The rear of a robot's tower, with its frame and cables, needs a removable cover that continues the side covers; heights are from the top of the tower's floor plate, which closes the tower below, x from its middle, and depth rearward from the side covers' edge. At that edge the outline is 200 mm to each side at the bottom, 191.5 mm at 462 height, and then slopes in to 170 mm at the top, 485 high, with sharp corners. Frame plates reach 25 mm back, M4 posts point sideways at 14 mm depth, ending at x = 196, 193, 191 and 189 on each side at heights 33, 196, 306 and 415; nothing may stand out more than 70 mm, and 40 are needed a year.

Nearly half a metre high but shallow, this is a tray that vacuum forming makes easily: 3 mm ABS drawn into a simple hollow tool, trimmed, drilled and painted.

The front edge repeats the side covers' outline, sloping top included, so the seam runs as one line. Only at the four upper corners, which are sharp on the side covers and rounded here, does the tray lie 1.0 to 1.3 mm further in. The tray is 37.7 mm deep, which leaves about 10 mm between the frame plates and the sheet. Rear edges have a 12 mm radius and the outline's corners 14 mm, so the sheet thins less there. The sides draw in by only 1 degree; in a hollow tool, from which the sheet shrinks away, that is enough for release (over a raised one it would take about 3), and they stay almost in line with the neighbours.

Eight 4.5 mm holes in the side walls meet the posts, so the rear face stays free of screws. The posts shorten with height as the walls lean in, and each wall is backed right beside its screw.

On the tool the sheet runs on at front and bottom. It is trimmed there, and the bottom stays open.

The model, in build123d:

```python
"""Tower back, lying on its front edge: y is the height plus 635, z the depth less 0.3."""

import math
from collections import namedtuple
from functools import cache
from build123d import *

SIDES = (1, -1)
CLEAR = {3: 3.4, 4: 4.5, 5: 5.5, 6: 6.6, 8: 9, 10: 11}
WALL = 3  # formed ABS covers
SKIRT = 10  # of a formed cover, trimmed off after forming
SEAM = 0.3
TOWER_HALF = 200
TOWER_SEAM = 877
TOWER_REAR = 915
TOWER_LOW = 635
TOWER_EAVE = 1097
TOWER_TOP = 1120
TOWER_BEVEL = 170
TOWER_DRAFT = 1.05
LEAN = math.tan(math.radians(TOWER_DRAFT))
FRAME_T = 12.7
FRAME_IN = 160.3
FRAME_OUT = FRAME_IN + FRAME_T
BACK_SCREW_Y = 891
BACK_STANDOFFS = (23, 20, 18, 16)


def outline(corners, inset=0):
    """A face through anticlockwise corners (x, y, radius), moved inward by inset."""
    spots, ends, edges = [Vector(c[0], c[1]) for c in corners], [], []
    for k, corner in enumerate(corners):
        a, b = (spots[k] - spots[k - 1]).normalized(), (spots[(k + 1) % len(spots)] - spots[k]).normalized()
        turn = math.atan2(a.cross(b).Z, a.dot(b))
        inward = Vector(-a.Y - b.Y, a.X + b.X).normalized()
        tip = spots[k] + inward * (inset / math.cos(turn / 2))
        r = corner[2] - inset * math.copysign(1, turn) if corner[2:] and corner[2] else 0
        back = r * math.tan(abs(turn) / 2)
        ends.append((tip - a * back, tip + inward * math.copysign(r / math.cos(turn / 2) - r, turn), tip + b * back))
    for before, (start, middle, end) in zip([ends[-1], *ends], ends):
        if (start - before[2]).length > 1e-6:
            edges.append(Edge.make_line(before[2], start))
        if (end - start).length > 1e-6:
            edges.append(Edge.make_three_point_arc(start, middle, end))
    return Face(Wire(edges))


def block(x0, x1, y0, y1, z0, z1, mode=Mode.ADD):
    with Locations((x0, y0, z0)):
        Box(x1 - x0, y1 - y0, z1 - z0, align=(Align.MIN,) * 3, mode=mode)


Drilling = namedtuple("Drilling", "at along d depth tap sink pitch", defaults=[0])  # tap: the thread's depth


def plain(points, along, d, depth, sink=0):
    return [Drilling(p, along, d, depth, 0, sink) for p in points]


def drill(holes):
    cutters = []
    for hole in holes:
        plane = Plane(hole.at, z_dir=hole.along)
        cutters.append(Solid.make_cylinder(hole.d / 2, (hole.tap or hole.depth) + 0.5, plane.offset(-0.5)))
        if hole.depth > hole.tap > 0:
            cutters.append(Solid.make_cylinder(round(hole.d - hole.pitch, 1) / 2, hole.depth, plane))
        if hole.sink:
            cutters.append(Solid.make_cone(hole.sink / 2, hole.d / 2, (hole.sink - hole.d) / 2, plane))
    for group in {round(c.volume, 1) for c in cutters}:
        add([c for c in cutters if round(c.volume, 1) == group], mode=Mode.SUBTRACT)


def hood(corners, z0, z1, edge, draft, inset=0):
    """What a formed cover encloses, with its skirt; inset gives the room inside it."""
    slope = math.radians(draft)
    with BuildPart() as form:
        base = outline(corners, inset / math.cos(slope) - SKIRT * math.tan(slope))
        extrude(Pos(0, 0, z0 - SKIRT) * base, amount=z1 - inset - z0 + SKIRT, taper=draft)
        if edge:
            fillet(form.faces().sort_by(Axis.Z)[-1].edges(), edge - inset)
    return form.part


def cover(form, x0, x1, y0, y1, z0, z1):
    add(form(0))
    add(form(WALL), mode=Mode.SUBTRACT)
    block(x0, x1, y0, y1, z0, z1, Mode.INTERSECT)


def shell_screw_z(standoff, less=0.07):
    """The height at which the leaning wall meets a standoff of that length."""
    return round(TOWER_LOW + (TOWER_HALF - WALL - less - FRAME_OUT - standoff) / LEAN, 1)


BACK_SCREW_ZS = [shell_screw_z(length, 0.4) for length in BACK_STANDOFFS]


def tower_half(z):
    return TOWER_HALF - LEAN * (z - TOWER_LOW)


BACK_DEEP = TOWER_REAR - TOWER_SEAM - SEAM
BACK_HOLES = [hole for side in SIDES for hole in plain([(side * tower_half(z), z, BACK_SCREW_Y - TOWER_SEAM - SEAM) for z in BACK_SCREW_ZS], (-side, 0, 0), CLEAR[4], WALL + 1)]


@cache
def tower_back_form(inset):
    low, eave = TOWER_LOW - 30, tower_half(TOWER_EAVE)
    return hood([(-tower_half(low), low, 16), (tower_half(low), low, 16), (eave, TOWER_EAVE, 14), (TOWER_BEVEL, TOWER_TOP, 14), (-TOWER_BEVEL, TOWER_TOP, 14), (-eave, TOWER_EAVE, 14)], 0, BACK_DEEP, 12, TOWER_DRAFT, inset)


with BuildPart() as back:
    cover(tower_back_form, -250, 250, TOWER_LOW + SEAM, TOWER_TOP + 5, 0, BACK_DEEP)
    drill(BACK_HOLES)

result = back.part
```
